The drain valve of a water bath sits deep under the pan, and its knob is on the back wall. This part carries the knob's quarter turn to the valve. Distances run along the common axis from the part's valve end.

- Valve end: a coupling with an 8.02 mm bore takes the first 13 mm. Its M4 set screw presses radially at 7 mm.
- Back wall: a rubber grommet with an 8 mm bore, from 226.5 to 233 mm.
- Knob: a push-on D bore for an 8 mm shaft with its flat 3 mm from the axis, 12 mm deep, from 238 to 250 mm. The knob's flat faces the same way as the set screw.
- Torque: up to 350 N mm, by hand.
- Damp, with occasional spills of warm water.
- 1,500 needed each year.

Coupling, grommet and knob all suit an 8 mm shaft, so I take 8 mm bright bar and leave its surface as drawn. It is cut to 250 mm, faced, and chamfered 0.5 mm at both ends so that it enters the grommet and the knob without cutting them.

Stainless 303 stands the damp and machines easily; nothing is welded to it.

Each end has a milled flat, 3 mm from the axis and 14 mm long. One covers the 12 mm knob bore, the other the 13 mm in the coupling, where the set screw then bears on a face and leaves no burr on the round. Both flats face the same side, so the knob shows the valve's position.

At 350 N mm the round bar sees 16 × 350 / (π × 8³) = 3.5 MPa and twists about 0.2° over its length, too little to feel in a quarter turn.

The model, in CadQuery:

```python
"""Drain spindle."""

import cadquery as cq

SPINDLE_D = 8
SPINDLE_L = 250

SPINDLE_FLAT, SPINDLE_FLAT_L = 3, 14

spindle = (
    cq.Workplane("XY")
    .circle(SPINDLE_D / 2)
    .extrude(SPINDLE_L)
    .faces("<Z or >Z")
    .edges()
    .chamfer(0.5)
)

flats = (
    cq.Workplane("XZ")
    .pushPoints([(SPINDLE_FLAT + 2, z) for z in (0, SPINDLE_L)])
    .rect(4, 2 * SPINDLE_FLAT_L)
    .extrude(SPINDLE_D / 2, both=True)
)

result = spindle.cut(flats)
```
